A drone's power board shares out 52 V and up to 400 A, and will be cast in liquid resin against spray. It needs a holder that is also the casting vessel.

Datum: centre of the rear face of a frame cross member, which is 60 mm high. It has M3 threads at 88 mm to either side, 22 mm above and below. A plug's flange lies on top of the member and a radar's foot beneath, so stay within its height.

The board is 156 × 54 × 1.6 mm with 3.2 mm holes at ±72, ±21 mm. The plug sets its underside 6.5 mm from the member's face. Copper bars and soldered pins hang up to 3 mm below the board. Resin is to stand 11.5 mm from the face.

The copper runs warm, and nothing here may keep burning. Make 20,000 a year.

Since the tray must hold liquid resin, nothing may pierce its floor. The four fixing holes therefore sit in a foot that extends past the pot at both ends, 188 mm long and 59.8 mm high, just within the member.

The floor is 2.5 mm thick, which leaves 4 mm under the board. The pins hang 3 mm, so 1 mm remains for resin to flow beneath them and insulate. Four pegs in the pot carry the board on shoulders at the right height. Their tips, about 2.6 mm across, pass through its holes and locate it without screws.

The pot has 0.6 mm of room round the board. Its walls taper from 2.2 to about 1.8 mm and rise 2 mm above the resin, so that it doesn't spill while curing.

PBT-GF30 in a flame-retardant grade insulates, keeps its size when warm and takes up little water. It is injection-moulded, with everything drawn in one direction.

The part in FreeCAD (millimetres):

```python
"""Power tray. x runs along the cross member and z away from its rear face; z = 0 is the board's underside, 6.5 mm from that face."""

import math
import FreeCAD as App
import Part
from FreeCAD import Vector

BEAM_H = 60
PORT_Z = 22
COVER_WALL = 2.5
POWER_SIZE, POWER_HOLES, POWER_GAP = (156, 54), [(x, z) for x in (88, -88) for z in (PORT_Z, -PORT_Z)], 6.5
TRAY_WALL = 2.2
TRAY_RIM = 7


def tan(degrees):
    return math.tan(math.radians(degrees))


def rect(width, length, radius, z=0, inset=0):
    """A wire round a rectangle with rounded corners, drawn in all round by inset."""
    x, y, r = width / 2 - inset, length / 2 - inset, radius - inset
    m = r * (1 - math.sqrt(0.5))
    runs = [
        [Vector(-x, -y + r, z), Vector(-x + m, -y + m, z), Vector(-x + r, -y, z)],
        [Vector(x - r, -y, z), Vector(x - m, -y + m, z), Vector(x, -y + r, z)],
        [Vector(x, y - r, z), Vector(x - m, y - m, z), Vector(x - r, y, z)],
        [Vector(-x + r, y, z), Vector(-x + m, y - m, z), Vector(-x, y - r, z)],
    ]
    edges = []
    for run, following in zip(runs, runs[1:] + runs[:1]):
        edges.append(Part.Arc(*run).toShape())
        edges.append(Part.LineSegment(run[-1], following[0]).toShape())
    return Part.Wire(edges)


def pad(width, length, radius, z0, z1, draft):
    """Extrudes the outline from z0 to z1, narrowing by the draft."""
    inset = (z1 - z0) * tan(draft)
    return Part.makeLoft([rect(width, length, radius, z0), rect(width, length, radius, z1, inset)], True, True)


def boss(d, z0, z1, draft, at):
    """Round bosses or cored holes, d across at z0 and narrowing toward z1."""
    return [Part.makeCone(d / 2, d / 2 - (z1 - z0) * tan(draft), z1 - z0, Vector(x, y, z0)) for x, y in at]


TRAY_ROOM, TRAY_PEGS = (POWER_SIZE[0] + 1.2, POWER_SIZE[1] + 1.2, 2.8), [(x, y) for x in (72, -72) for y in (21, -21)]


def tray_pegs():
    floor = COVER_WALL - POWER_GAP
    pegs = []
    for x, y in TRAY_PEGS:
        post = Part.makeCone(2.4, 2.3, -floor, Vector(x, y, floor))
        pegs.append(post.fuse(Part.makeCone(1.3, 1.25, 3, Vector(x, y, 0))))
    return pegs


(width, height), floor = POWER_SIZE, COVER_WALL - POWER_GAP
tray = pad(2 * POWER_HOLES[0][0] + 12, BEAM_H - 0.2, 4, -POWER_GAP, floor, 1)
tray = tray.fuse(pad(width + 1.2 + 2 * TRAY_WALL, height + 1.2 + 2 * TRAY_WALL, 5, floor, TRAY_RIM, 1))
tray = tray.cut(pad(*TRAY_ROOM, floor, TRAY_RIM, -1)).removeSplitter()
tray = tray.multiFuse(tray_pegs())
for hole in boss(3.4, -POWER_GAP, floor, 0.5, POWER_HOLES):
    tray = tray.cut(hole)

result = tray.removeSplitter()
Part.show(result)
```
